Design the finger wheel that sets the depth of cut on a hand plane; we need 20,000 a year. It turns on a fixed stud and carries a fork along with it.

- Stud: M7 x 1 left-hand, standing 30.5 mm out of a face, from which all distances are measured.
- Round the stud the face lies in a recess 20 mm across and 3 mm deep.
- Fork: two arms 11.8 mm apart and 17 mm over all, with rounded ends 7.8 mm thick along the stud. The middle of the ends must travel from 6 to 14.9 mm from the face, and the wheel stops against the face at the near end.
- The fork resists with up to 105 N either way.
- The plane's floor is 27 mm below the axis, and a handle stands 81 mm from the face. A finger needs 40 mm in front of the handle.
- Hands may be damp.

The fork sets the front of the wheel. A groove 8 mm wide gives its 7.8 mm ends 0.2 mm of play, and an 11 mm floor passes between arms 11.8 mm apart. The flange in front is 2 mm thick, which puts the groove's middle 6 mm from the face when the wheel touches it. The neck is 17 mm across and enters the 20 mm recess.

Friction in thread and groove makes about 0.18 N·m at 105 N. On a 26 mm rim that is 14 N, easy for one finger. The rim is 10 mm long and knurled for damp hands.

The wheel is 26 mm long, so at full travel it ends 35 mm from the face and leaves 46 mm for the finger. A dish in the back, 18 mm across and 4 mm deep, leaves 22 mm of thread. It's all round, so I turn it from free-cutting steel 11SMnPb30, tap it and blacken it.

The model, in FreeCAD:

```python
"""Depth wheel."""

import FreeCAD as App
import Part
from FreeCAD import Vector

STUD_D = 7
WHEEL_D, WHEEL_RIM, WHEEL_L, WHEEL_DISH = 26, 10, 26, (18, 4)  # the rim is knurled, and drawn plain
NECK_D, NECK_L, FLANGE, GROOVE_D, GROOVE_W = 17, 13, 2, 11, 8  # the groove for the fork

r, neck, rim = WHEEL_D / 2, NECK_D / 2, WHEEL_L - WHEEL_RIM
profile = [(0, 0), (neck - 0.4, 0), (neck, 0.4), (neck, NECK_L), (r - 1, rim - 0.5), (r, rim + 0.5), (r, WHEEL_L - 0.6), (r - 0.6, WHEEL_L), (0, WHEEL_L), (0, 0)]
wheel = Part.Face(Part.makePolygon([Vector(x, 0, z) for x, z in profile]))
wheel = wheel.revolve(Vector(0, 0, 0), Vector(0, 0, 1), 360)

groove = Part.makeCylinder(r, GROOVE_W, Vector(0, 0, FLANGE))
groove = groove.cut(Part.makeCylinder(GROOVE_D / 2, GROOVE_W, Vector(0, 0, FLANGE)))

bore = Part.makeCylinder(STUD_D / 2, WHEEL_L)
dish = Part.makeCylinder(WHEEL_DISH[0] / 2, WHEEL_DISH[1], Vector(0, 0, WHEEL_L - WHEEL_DISH[1]))
wheel = wheel.cut(groove).cut(bore).cut(dish)

result = wheel
Part.show(result)
```
